An air cylinder's rod moves in a straight line, but the jaw lever that it drives swings. Design the link between them.

The rod ends in a flat face with an M10 stud, 14 mm long. Thirty millimetres beyond that face lies a hardened pin, 10 mm across, square to the rod and fixed in two lever arms 85 mm apart. As the lever swings by 22°, the pin wanders sideways: it is 3 mm off the rod's axis on one side with the jaw shut, and 1.1 mm off on the other with it open.

The rod pushes with 1,180 N to close the jaw and pulls with 1,060 N to open it, many times an hour, in a dusty shop with little chance of greasing. We build 120 a year.

The pin needs freedom sideways and none along the rod, so it runs in a cross slot. A swinging link would need a second pin.

The slot is 10.1 mm wide and 17 long. It is set off centre to match the pin's path, and leaves about 1.4 mm at each end. The block is 20 mm thick. The round pin meets the slot's flat side along a line, so the push presses there with 0.418 x √(1,180 x 210,000 / (20 x 5)) = 660 MPa. Normalised C45 yields at about 310 MPa and bears some 1.7 times that under a line, or 530 MPa, so a slot in it would dent and wear. The block must be of 42CrMo4, quenched and tempered to a yield point of at least 650 MPa, which bears 1,100 MPa, and it needs a nitrocarburised skin to run with little grease.

I mill it from 42CrMo4 flat bar, quenched and tempered, 30 x 42 mm. The M10 thread is 17 deep for the 14 mm stud, and over 3 mm of metal stays between its drilled point and the slot. Beyond the slot, a 7 mm bridge takes the pull. Over its 17 mm span that is about 28 MPa. Tumbling rounds the edges. Nitrocarburising then hardens the skin, and oxidising after it keeps rust off; neither fills the slot.

The part in build123d (millimetres):

```python
"""Yoke. The rod's axis is x = 0, z = 10, and its end face lies at y = -30. The pin runs along z at y = 0, and stands at x = -3 with the jaw shut."""

import math
from collections import namedtuple
from build123d import *

LEAD_IN = 0.8
PITCH = {3: 0.5, 4: 0.7, 5: 0.8, 6: 1, 8: 1.25, 10: 1.5, 12: 1.75, 16: 2, 20: 2.5, 24: 3}
DRILL_POINT = 140
Holes = namedtuple("Holes", "plane points d depth kind pitch point", defaults=("through", None, DRILL_POINT))
Seat = namedtuple("Seat", "plane d depth cored kind", defaults=(0, "fit"))
Flat = namedtuple("Flat", "plane corners depth")
Slot = namedtuple("Slot", "plane corners depth")


def oblong(x0, x1, y0, y1, r=0):
    """Corners are (x, y), (x, y, radius) or (x, y, -chamfer)."""
    return [(x0, y0, r), (x1, y0, r), (x1, y1, r), (x0, y1, r)]


YOKE, YOKE_HALF = oblong(-15, 15, -30, 12, 3), 10


def segments(corners, inset=0):
    """An outline as lines (start, end) and arcs (start, end, centre, middle), moved inward by inset."""
    points = [complex(*c[:2]) for c in corners]
    way = 1 if sum((a.conjugate() * b).imag for a, b in zip(points, points[1:] + points[:1])) > 0 else -1
    stops = []
    for k, corner in enumerate(corners):
        before, after = points[k] - points[k - 1], points[(k + 1) % len(points)] - points[k]
        before, after = before / abs(before), after / abs(after)
        turn = math.atan2((after / before).imag, (after / before).real)
        p = points[k] + way * inset * 1j * (before + after) / (1 + math.cos(turn))
        size = corner[2] if len(corner) > 2 else 0
        if size > 0:
            r = max(size - inset * way * math.copysign(1, turn), 0.5)
            reach = r * abs(math.tan(turn / 2))
            centre = p - before * reach + 1j * before * math.copysign(r, turn)
            stops.append((p - before * reach, p + after * reach, centre, centre + r * (p - centre) / abs(p - centre)))
        else:
            stops.append((p + before * size, p - after * size))
    found = [s for stop, following in zip(stops, stops[1:] + stops[:1]) for s in (stop, (stop[1], following[0]))]
    return [[(p.real, p.imag) for p in s] for s in found if abs(s[1] - s[0]) > 1e-6]


def sketch(corners, plane=Plane.XY, inset=0):
    with BuildSketch() as outline:
        with BuildLine():
            for s in segments(corners, inset):
                Line(*s) if len(s) == 2 else ThreePointArc(s[0], s[3], s[1])
        make_face()
    return plane * outline.sketch.face()


def prism(corners, z0, z1, plane=Plane.XY, mode=Mode.ADD):
    return extrude(sketch(corners, plane.offset(z0)), z1 - z0, dir=plane.z_dir, mode=mode)


def spin(profile, plane=Plane.XY, mode=Mode.ADD):
    return revolve(sketch(profile, Plane(plane.origin, plane.x_dir, -plane.y_dir)), Axis(plane.origin, plane.z_dir), mode=mode)


def pilot(h):
    """Diameter and depth of the drill that goes ahead of a tap or reamer."""
    pitch = h.pitch or PITCH.get(h.d)
    return (round(h.d - pitch, 2), h.depth + 2 * pitch) if "tap" in h.kind else (round(h.d, 1) - 0.25,
                                                                                 h.depth + 0.6) if "ream" in h.kind else (h.d, h.depth)


def machine(*features):
    """Takes seats, flats, slots and holes out of the piece that is being built."""
    for f in features:
        if isinstance(f, Seat):
            r, lead = f.d / 2, LEAD_IN * (f.kind in ("fit", "lead-in"))
            spin([(0, 0), (r, 0), *([(r, f.depth - lead)] if lead else []), (r + lead, f.depth), (0, f.depth)], f.plane, Mode.SUBTRACT)
        elif isinstance(f, (Flat, Slot)):
            prism(f.corners, 0, f.depth, f.plane, Mode.SUBTRACT)
        else:
            r, (drill, deep) = f.d / 2, pilot(f)
            point = [(drill / 2, -deep), (0, -deep - drill / 2 / math.tan(math.radians(f.point / 2)))]
            below = {"sink": [(0, -r)], "blind": point, "tap": [(r, -f.depth), (drill / 2, -f.depth), *point], "ream": [(r, -deep), point[1]]}
            tool = spin([(0, 0), (r, 0), *below.get(f.kind, [(r, -f.depth), (0, -f.depth)])], mode=Mode.PRIVATE)
            add([f.plane.location * Pos(*p) * tool for p in f.points], mode=Mode.SUBTRACT)


def plate(corners, thick, *features, windows=()):
    with BuildPart() as piece:
        prism(corners, 0, thick)
        for window in windows:
            prism(window, 0, thick, mode=Mode.SUBTRACT)
        machine(*features)
    return piece.part


YOKE_SLOT = oblong(-9.5, 7.5, -5.05, 5.05, 5.05)
YOKE_CUTS = [Holes(Plane((0, YOKE[0][1], YOKE_HALF), (1, 0, 0), (0, -1, 0)), [(0, 0)], 10, 17, "tap")]

result = plate(YOKE, 2 * YOKE_HALF, *YOKE_CUTS, windows=[YOKE_SLOT])
```
